Below a micro servo's output gear, a thin shaft guides that gear's lower end, serves as axle for a free-running gear and turns the position sensor. Take the floor of its seat in the plastic deck as 0: the seat is a 3.0 mm bore, 1.1 mm deep, with a 1.7 mm hole on through the floor. The free gear, bore 1.55 mm, runs from 1.0 to 5.2 mm; the output gear begins at 5.35 mm, with a 1.5 mm hole up to 7.05 mm that goes on at 1.4 mm to 7.35 mm; and the sensor's rotor, from -0.9 to -2.7 mm, has a 1.5 mm D-hole with its flat 0.49 mm from the axis. Fitting a horn pushes down with 45 N, stall loads the deck sideways with 33 N, and 60,000 are wanted yearly.

One 1.52 mm shaft does all three jobs: it is 0.02 mm tight in the output gear and has 0.03 mm of play in the free gear.

Stall bends it most where it enters the output gear: 33 N × 4.85 mm = 160 N mm, or 160 / (π × 1.52³ / 32) = 464 MPa. Hardened 42CrMo4 takes that easily and wears well under the free gear.

A collar, 2.95 mm across and 1.0 mm long, runs in the deck's bore and stands on its floor. It spreads the 45 N over 3.7 mm², 12 MPa on the plastic; the bare shaft would drop through the 1.7 mm hole. Turning it from 3 mm bar would waste most of the steel, so the collar is upset on wire, and the part is then hardened and ground.

At the lower end a flat, 2.0 mm long and 0.5 mm from the axis, presses into the sensor's D-hole and fits one way only. Both ends are tapered for pressing.

The model, in build123d:

```python
"""Spindle. Gear B's axle and the output's lower end: its collar is journal and thrust face in the deck, its flat turns the potentiometer. z = 0 lies 1.5 above the floor of the collar's seat"""

from build123d import *

ON = (Align.CENTER, Align.CENTER, Align.MIN)
STAGE_2 = (8, 32)
STAGE_3 = (9, 31)
RUN_FIT = 0.03
PRESS_FIT = 0.02
LEAD_IN = 0.3
MOUTH = 0.2
BREAK = 0.1
GEAR_B_PLAY = 0.15
SPINDLE_HOLE_D, SPINDLE_GRIP, SPINDLE_END = 1.5, 2.0, -4.1  # its hole in the output gear, and its lower end
SPINDLE_LEAD = 0.45
SPINDLE_D = SPINDLE_HOLE_D + PRESS_FIT
FLAT_AT, FLAT_L = 0.5, 2.0  # the flat that turns the potentiometer
COLLAR_BORE = 3.0
COLLAR_Z = -1.5
COLLAR_L = 1.0
COLLAR_D = COLLAR_BORE - 0.05  # the mould's core pin is ground to suit at the trial
GEAR_B = dict(wheel=STAGE_2, pinion=STAGE_3, foot=COLLAR_Z + COLLAR_L, z=0.8, width=1.0, top=3.7, bore=SPINDLE_D + RUN_FIT, seat=2.2, press=PRESS_FIT)
OUT_WHEEL_Z = GEAR_B["top"] + GEAR_B_PLAY
SPINDLE_TOP = OUT_WHEEL_Z + SPINDLE_GRIP


def spindle_profile():
    """Radius and height of the spindle's outline, from its lower end to its top."""
    r, collar_r, collar_top = SPINDLE_D / 2, COLLAR_D / 2, COLLAR_Z + COLLAR_L
    return [(r - LEAD_IN, SPINDLE_END), (r, SPINDLE_END + LEAD_IN), (r, COLLAR_Z), (collar_r - BREAK, COLLAR_Z), (collar_r, COLLAR_Z + BREAK),
            (collar_r, collar_top), (r, collar_top), (r, SPINDLE_TOP - SPINDLE_LEAD), (r - MOUTH, SPINDLE_TOP)]


with BuildPart() as spindle:
    with BuildSketch(Plane.XZ):
        Polygon((0, SPINDLE_END), *spindle_profile(), (0, SPINDLE_TOP), align=None)
    revolve(axis=Axis.Z)
    with Locations((FLAT_AT + SPINDLE_D / 2, 0, SPINDLE_END)):
        Box(SPINDLE_D, SPINDLE_D, FLAT_L, align=ON, mode=Mode.SUBTRACT)

result = spindle.part
```
